A spray-painting robot has a service hatch in the round front of its cast base. A thin curved metal cover closes it, and this part seals the joint.

- The casting's sealing face is left as cast. It is a cylinder of 209 mm radius about the base's vertical axis, from 18 to 222 mm above the base's underside and 39° to each side of the front.
- The hatch opening spans 31° to each side, from 44 to 196 mm high.
- The cover has the same outline as the sealing face. Four round bosses, 12 mm across and 3 mm high, hold it off that face. They stand at ±35.5°, 30 and 210 mm high, and the cover's screws go into them.
- Nothing passes through the hatch when it is closed.
- Clean air inside stands about 300 Pa above the booth. Outside there is paint mist and thinner.
- The cover comes off for inspections and goes back on the same seal.
- 300 a year.

The bosses fix the gap at 3 mm, and the face behind it is rough. A thin solid gasket would not follow it, so I use closed-cell fluororubber foam, still to be tested in the thinner used. At 4.5 mm thick it is squeezed by a third when the cover seats on the bosses.

The foam bends easily to a 209 mm radius, so it is cut flat on a CNC knife table, about 287 × 204 mm, and laid round the base. It must not be laser-cut: burning fluororubber gives off poisonous hydrogen fluoride. No moulding tool is needed.

The outline follows the cover. Four 13 mm holes clear the 12 mm bosses, so no foam is trapped under the screws and the gap stays true. The narrowest strip outside a hole is 5.5 mm. Away from these holes, the foam bears on at least 26 mm of casting round the opening.

I leave the sheet whole across the opening, since nothing has to pass. That saves cutting a window and keeps the soft sheet in shape while it is fitted.

The part in CadQuery (millimetres):

```python
"""Base cover gasket."""

import math
import cadquery as cq

FOAM_T, FOAM_GAP = 4.5, 3
COVER_R, COVER_ANGLE, COVER_Z = 209, 39, (18, 222)
COVER_SCREW_ANGLE, COVER_SCREW_Z = 35.5, (30, 210)
COVER_BOSS = 12


def polar(radius, angle):
    return radius * math.cos(math.radians(angle)), radius * math.sin(math.radians(angle))


def radial(radius, angle, z):
    """Plane that looks away from the z axis."""
    return cq.Plane((*polar(radius, angle), z), (*polar(1, angle + 90), 0), (*polar(1, angle), 0))


FOAM_SQUEEZE = (FOAM_GAP - FOAM_T) / 2

gasket = (
    cq.Workplane("XZ")
    .moveTo(COVER_R + FOAM_SQUEEZE, COVER_Z[0])
    .rect(FOAM_T, COVER_Z[1] - COVER_Z[0], centered=False)
    .revolve(2 * COVER_ANGLE, (0, 0, 0), (0, 1, 0))
    .rotate((0, 0, 0), (0, 0, 1), -COVER_ANGLE)
)

for way in (1, -1):
    gasket = gasket.cut(
        cq.Workplane(radial(COVER_R, way * COVER_SCREW_ANGLE, 0))
        .pushPoints([(0, z) for z in COVER_SCREW_Z])
        .circle((COVER_BOSS + 1) / 2)
        .extrude(FOAM_T, both=True)
    )

result = gasket
```
